In a prosthetic finger, a thin steel bar makes the fingertip bend along with the other joints. Design the pivot at the bar's rear end. The bar is 1.5 mm thick with a 2.53 mm hole, and runs in the middle of a 1.7 mm slot. On either side stands an aluminium lug, out to 5.8 mm from the middle plane, with a 2.5 mm hole countersunk to 3.5 mm at its outer face. The bar swings about 60° at each closing, 300,000 times, and pulls or pushes with up to 430 N when the fingertip is pressed. The next link's cheeks swing past the lugs with 0.1 mm of clearance, so the outer faces must stay flush. It gets wet, and oil is scarce. The yearly need is 450.

A steel bar rubbing on this pivot with little oil suggests bronze, which is also soft enough to rivet. The load allows it: double shear is 430 / (2 × 4.87 mm²) = 44 MPa, and under the 1.5 mm bar the bearing stress is 430 / (2.49 × 1.5) = 115 MPa.

The pin is turned from phosphor bronze with a 2.49 mm shank, which slides into the 2.5 mm lugs and leaves the bar free to turn. One conical head, 3.5 mm across, is turned on it. The other is spun once the pin is through. Both fill the countersinks and finish flush, 11.6 mm apart, so nothing rubs on the cheeks that swing past. Clips or a screw would have needed room outside the lugs. The price is that the pin must be drilled out to take the bar off.

The model, in build123d:

```python
"""Coupler pin."""

from functools import cache
from build123d import *

COUPLER_PIN, RIVET_HEAD = 2.5, 0.5  # riveted into a countersink at both ends
LEAD_IN = 0.3
MAIN_HALF = 5.8


def facing(point, way):
    return Plane(Vector(point), z_dir=Vector(way)).location


def both_sides(point, half):
    return [facing((point.X, point.Y, side * half), (0, 0, side)) for side in (1, -1)]


def taper(place, top_d, bottom_d, depth, start=0):
    """A cone from start to depth under a place."""
    return Solid.make_cone(bottom_d / 2, top_d / 2, depth - start, Plane(place).offset(-depth))


def lead_ins(centre, diameter, half, size=LEAD_IN):
    """The chamfers at both mouths of a pin's hole."""
    return [taper(place, diameter + 2 * size, diameter - 2 * size, 2 * size) for place in both_sides(centre, half)]


RIVET_SHANK = COUPLER_PIN - 0.01


@cache
def make_riveted_pin(half):
    """A pivot of the coupler, with a turned head at one end and a spun one at the other, both flush."""
    with BuildPart() as pin:
        Cylinder(RIVET_SHANK / 2, 2 * half)
        add(lead_ins(Vector(), COUPLER_PIN, half, RIVET_HEAD))
    return pin.part


result = make_riveted_pin(MAIN_HALF)
```
